- The side and bottom walls of a tilting control console, 495 mm wide and 420 mm high outside.
- Datum: the console's front face. A 2 mm front frame, a 2 mm top plate and a rear door, whose inner face is at 138 mm, close the rest.
- Switches and their wires reach 68 mm behind the front; the door's lock reaches 32 mm in from the door's outside.
- Cables enter from below through a 40 mm grommet, midway across and 88 mm back.
- Lock: its axis is 42 mm in from the left outer face, at mid-height. The tongue is 18 mm wide, reaches 45 mm, lies 114.8 to 117.8 mm back, and turns to catch the left wall.
- Two lugs under the bottom carry the console, with up to 30 N m. Above them a 5 mm doubler, 480 by 96 mm, is welded inside on the bottom, 40 to 136 mm back, with a 52 mm hole round the grommet.
- 200 a year.

Three walls from one strip: two folds make a U, and only the top stays open for a separate plate. That puts no weld seam at the lower corners. The top plate is welded on before any wire goes in, so the wiring is reached through the rear door.

The strip is 136 mm deep, from behind the front frame to the door. Switches and lock together need 100 mm, so cables keep nearly 40. DC01 in 2 mm folds to a 2 mm radius and welds to frame, top and lugs. The lugs' 30 N m would flex a bare 2 mm bottom, so it needs a doubler there.

The lock catches straight in the left wall, through a slot 4.2 mm wide, with at least 0.4 mm beside the tongue. The slot is 50 mm long because the tongue swings in: its corner, up to 45.9 mm from the axis, meets the wall up to 22.5 mm off centre. The laser cuts slot and cable hole with the blank; then it is folded, welded to its neighbours and painted.

CAD program (build123d, mm):

```python
"""Console box. The origin is the middle of the console's front face; y points up, z out of the front."""

from collections import namedtuple
from build123d import *

X, Y, Z = Vector(1, 0, 0), Vector(0, 1, 0), Vector(0, 0, 1)
SHEET_T = 1.5
SHEET_R = 2
GROMMET_HOLE = 40
CONSOLE_BOX = (495, 420, 138)
CONSOLE_T = 2


def facing(point, way=Z, x=None):
    """A place whose z points along way."""
    return Location(Plane(Vector(point), x_dir=x or (Y if abs(way.X) > 0.9 else X), z_dir=way))


def slab(xs, ys, zs, mode=Mode.ADD):
    """A block between two x, two y and two z; a single number is a width about the middle."""
    spans = [sorted(s) if isinstance(s, tuple) else (-s / 2, s / 2) for s in (xs, ys, zs)]
    with Locations(tuple(s[0] for s in spans)):
        Box(*(s[1] - s[0] for s in spans), align=Align.MIN, mode=mode)


def pegs(d, points, way, length, mode=Mode.ADD):
    with Locations(*[facing(p, way) for p in points]):
        Cylinder(d / 2, length, align=(Align.CENTER, Align.CENTER, Align.MIN), mode=mode)


Hole = namedtuple("Hole", "kind d at way depth")
HOLES = []  # the hole table of the piece that is being built


def holes(d, points, way, depth, kind="plain", bore=None):
    """A hole at a thread's own diameter is that thread."""
    pegs(bore or d, points, way, depth, Mode.SUBTRACT)
    HOLES.extend(Hole(kind, d, Vector(p), way, depth) for p in points)


def level(z=0):
    return Plane.XY.offset(z)


def folded(points, plane, length, t=SHEET_T, r=SHEET_R, lies=0):
    """Sheet bent along the line through points, with inside radius r; it lies to the left (1), to the right (-1) or astride."""
    line = [Vector(p) for p in points]
    normals = [Z.cross(b - a).normalized() for a, b in zip(line, line[1:])]
    mitres = [normals[0], *((a + b) / (1 + a.dot(b)) for a, b in zip(normals, normals[1:])), normals[-1]]
    sides = {side: [p + m * ((side + lies) * t / 2) for p, m in zip(line, mitres)] for side in (1, -1)}
    with BuildSketch(plane) as profile:
        Polygon(*sides[1][::-1], *sides[-1], align=None)
        for k in range(1, len(line) - 1):
            inside = 1 if normals[k - 1].cross(normals[k]).Z > 0 else -1
            for side, radius in ((inside, r), (-inside, r + t)):
                fillet(profile.vertices().sort_by_distance(sides[side][k])[0], radius)
    extrude(profile.sketch, amount=length, dir=plane.z_dir)


CONSOLE_CABLE_Z = -88

x, y, depth = CONSOLE_BOX[0] / 2, CONSOLE_BOX[1] / 2, CONSOLE_BOX[2]
with BuildPart() as part:
    folded([(-x, y - CONSOLE_T), (-x, -y), (x, -y), (x, y - CONSOLE_T)], level(-depth), depth - CONSOLE_T, CONSOLE_T, lies=1)
    holes(GROMMET_HOLE, [(0, -y, CONSOLE_CABLE_Z)], Y, CONSOLE_T)
    slab((-x, CONSOLE_T - x), 50, (19.8 - depth, 24 - depth), Mode.SUBTRACT)  # takes the lock's tongue

result = part.part
```
